This head closes the rod end of a hydraulic balancing cylinder and joins it to two accumulators. Oil works at up to 162 bar, and a burst disc opens at 250.

Take the rod's axis as datum, with y across it.
- Barrel: 100 mm outside, 63 mm bore, at the rear, with six M6 threads on an 86 mm circle and an O-ring of 70 mm outside diameter in its end
- Rod: 36 mm, with a seal 46 x 8, a bush 40 x 12 and a wiper 46 x 5
- Accumulators: 116 mm thick, beside the barrel at y = ±118, with M20 x 1.5 studs 14 mm long
- Front plate: 20 mm thick, takes the head's thrust; 13.5 mm holes at x = ±36, y = ±70, a 96 mm hole round the rod, and two slots for the fittings, 30 mm wide, from y = ±69 to ±137
- Fittings, M14 x 1.5 with 12 mm studs, in front at y = ±84 and ±122

The housing leaves 290 mm across x and 380 mm along y. 400 a year.

One block can hold every passage, so there are no pipes to leak. I saw it from C45 flat bar, 120 x 60 mm, mill it to 110 x 275 x 56 mm, and machine it from both faces and both ends.

The barrel sits in a recess 6 mm deep. Ahead of it a 52 mm chamber surrounds the rod. An 8.5 mm hole from each end runs into that chamber and meets the accumulator and fitting ports on its way. M10 plugs close both ends.

The seal lies with its back to a shoulder, so that the oil presses it home. Bush and wiper follow toward the front.

At 250 bar the oil pushes barrel and head apart on the ring between 63 and 70 mm: 731 mm² x 25 = 18 kN, or 3 kN for each M6 screw. The wall beside the chamber is 29 mm thick, less a 6.6 mm screw hole, and its hoop stress there is about 25 x 26 / 22.4 = 29 MPa. Four M12 threads only hold the head to the plate, as pressure pushes it there anyway.

CAD program (CadQuery, mm):

```python
"""Cylinder head. z runs forward along the rod's axis; the block's rear face lies at z = 316 and its front face at 372."""

import math
import cadquery as cq

PITCH = {12: 1.75}  # metric coarse
FINE_PITCH = 1.5  # of hydraulic ports
CLEARANCE = {6: 6.6}
COUNTERBORE = {6: 11}
LEAD_IN = 0.5  # chamfer at the mouths of bores
LEAD_SLOPE = math.tan(math.radians(30))
LEAD_DEPTH = LEAD_IN / LEAD_SLOPE

PILOT_PLAY = 0.12
FRONT_PLATE_Z = 372
FRONT_PLATE_T = 20
HEAD_Z = 316
HEAD_SIZE = (110, 275)
BARREL_D = 100
ROD_D = 36
BARREL_END = HEAD_Z + 6
ROD_BUSH = (ROD_D, 40, 12)
HEAD_SCREW_LENGTH = 40
ACCUMULATOR_Y = 118
OIL_WAY = 8.5
OIL_WAY_Z = HEAD_Z + 22
SERVICE_PORTS = [("Test coupling", -122), ("Burst disc", -84), ("Pressure gauge", 84), ("Test coupling", 122)]
PORT_THREAD = 14
ACCUMULATOR_THREAD = 20

ROD_SEAL_Z, WIPER_Z = OIL_WAY_Z + 14, FRONT_PLATE_Z - 5  # the oil presses the seal on its shoulder
ROD_BUSH_Z, PORT_POINTS = WIPER_Z - ROD_BUSH[2], [(y, 0) for _, y in SERVICE_PORTS]
PORT_POINTS = [(0, y) for y, _ in PORT_POINTS]


def tapped(body, plane, points, d, depth, pitch):
    """Cuts tapped holes; a tap's drill goes three pitches deeper than its thread."""
    return body.copyWorkplane(plane).pushPoints(points).cboreHole(d - pitch, d, depth, depth + 3 * pitch)


front = cq.Workplane("XY", origin=(0, 0, FRONT_PLATE_Z))
rear = cq.Workplane("YX", origin=(0, 0, HEAD_Z))

head = cq.Workplane("XY", origin=(0, 0, HEAD_Z)).box(
    *HEAD_SIZE, FRONT_PLATE_Z - HEAD_Z, centered=(True, True, False)
)

# Stepped bore: barrel pilot, oil chamber, rod seal, rod bush and wiper
pilot_r = (BARREL_D + PILOT_PLAY) / 2
chamber_r, chamber_z = 52 / 2, OIL_WAY_Z + 6
seal_r = 46 / 2
rod_r = (ROD_D + 0.4) / 2
bush_r = ROD_BUSH[1] / 2
bore = (
    cq.Workplane("XZ")
    .polyline([
        (0, HEAD_Z),
        (pilot_r + LEAD_IN, HEAD_Z),
        (pilot_r, HEAD_Z + LEAD_DEPTH),
        (pilot_r, BARREL_END),
        (chamber_r, BARREL_END),
        (chamber_r, chamber_z),
        (seal_r + LEAD_IN, chamber_z),
        (seal_r, chamber_z + LEAD_DEPTH),
        (seal_r, ROD_SEAL_Z),
        (rod_r, ROD_SEAL_Z),
        (rod_r, ROD_BUSH_Z),
        (bush_r, ROD_BUSH_Z),
        (bush_r, WIPER_Z - LEAD_DEPTH),
        (bush_r + LEAD_IN, WIPER_Z),
        (seal_r, WIPER_Z),
        (seal_r, FRONT_PLATE_Z - LEAD_DEPTH),
        (seal_r + LEAD_IN, FRONT_PLATE_Z),
        (0, FRONT_PLATE_Z),
    ])
    .close()
    .revolve(360, (0, 0, 0), (0, 1, 0))
)
head = head.cut(bore)

# Barrel screws, with sunk heads
head = (
    head.copyWorkplane(front)
    .polarArray(43, 0, 360, 6)
    .cboreHole(CLEARANCE[6], COUNTERBORE[6], 7, FRONT_PLATE_Z - BARREL_END)
)

# Head screws
head = tapped(
    head, front, [(x, y) for x in (-36, 36) for y in (-70, 70)],
    12, HEAD_SCREW_LENGTH - FRONT_PLATE_T + 2 * PITCH[12], PITCH[12],
)

# Accumulator ports
head = tapped(head, rear, [(-ACCUMULATOR_Y, 0), (ACCUMULATOR_Y, 0)], ACCUMULATOR_THREAD, 16.5, FINE_PITCH)

# Service ports, drilled down to the oil way
head = tapped(head, front, PORT_POINTS, PORT_THREAD, 14, FINE_PITCH)
head = head.copyWorkplane(front).pushPoints(PORT_POINTS).hole(5, FRONT_PLATE_Z - OIL_WAY_Z)

# Oil ways from both ends, threaded for plugs
for plane, side in (("XZ", -1), ("ZX", 1)):
    end = cq.Workplane(plane, origin=(0, side * HEAD_SIZE[1] / 2, OIL_WAY_Z))
    head = head.copyWorkplane(end).pushPoints([(0, 0)]).cboreHole(OIL_WAY, 10, 13, HEAD_SIZE[1] / 2 - 20)

result = head
```
